Each return spring of a small vacuum slide hooks between a pin in the fixed plate and one in the moving plate, which makes 12 pins in a three-slide stage and 2,400 a year. Measured from the plate's surface, the pin sits in a 2 mm hole, over 7 mm deep in aluminium, and holds a hook of 0.4 mm wire centred 2.4 mm up, with a sideways pull of up to 4 N; the facing plate passes at 4.8 mm, and a groove wall stands 2.4 mm from the pin's axis. A small cross hole lets air out of the pin's hole and must stay partly open: it enters between 2.2 and 3.8 mm down in one plate, and between 2.6 and 4.2 mm in the other.

The pull bends the pin most where it enters the plate: 4 N x 2.4 mm = 9.6 N mm, which on a 2.06 mm shank (0.86 mm³) is 11 MPa. Strength is therefore no concern, and the fits set the sizes.

The pin is turned from stainless steel 303, which cuts freely and needs no plating in vacuum. Its knurled shank is 0.06 mm larger than the hole and holds by the press fit alone, with a 0.3 mm chamfer to start it. The 2.6 mm body forms a shoulder that sets the height. The shank ends 3.2 mm down, which leaves at least 0.6 mm of the vent open in either plate.

A neck 1.4 mm across and 1 mm wide takes the wire, and the 0.7 mm rim above it keeps the hook on. The neck lies midway between the plates, so one pin serves both. At 3.6 mm high it clears the facing plate by 1.2 mm.

The model, in build123d:

```python
"""Spring pin."""

from build123d import *

GROOVE_Z = 8
SPRING_Z = 10.4
PIN_SHANK = 2.06
PIN_D = 2.6
PIN_IN = 3.2
PIN_OUT = 3.6
NECK_D = 1.4
NECK_W = 1
BREAK = 0.3
UP = (Align.CENTER, Align.CENTER, Align.MIN)
DOWN = (Align.CENTER, Align.CENTER, Align.MAX)


def rim(part, end):
    """The outer edges of the lowest (0) or highest (-1) face."""
    return part.faces().sort_by(Axis.Z)[end].outer_wire().edges()


with BuildPart() as pin:
    Cylinder(PIN_D / 2, PIN_OUT, align=UP)
    Cylinder(PIN_SHANK / 2, PIN_IN, align=DOWN)
    chamfer(rim(pin, 0), BREAK)
    with BuildSketch(Plane.XZ), Locations((NECK_D / 2, SPRING_Z - GROOVE_Z)):
        Rectangle(PIN_D, NECK_W, align=(Align.MIN, Align.CENTER))  # neck for the spring's hook
    revolve(axis=Axis.Z, mode=Mode.SUBTRACT)

result = pin.part
```
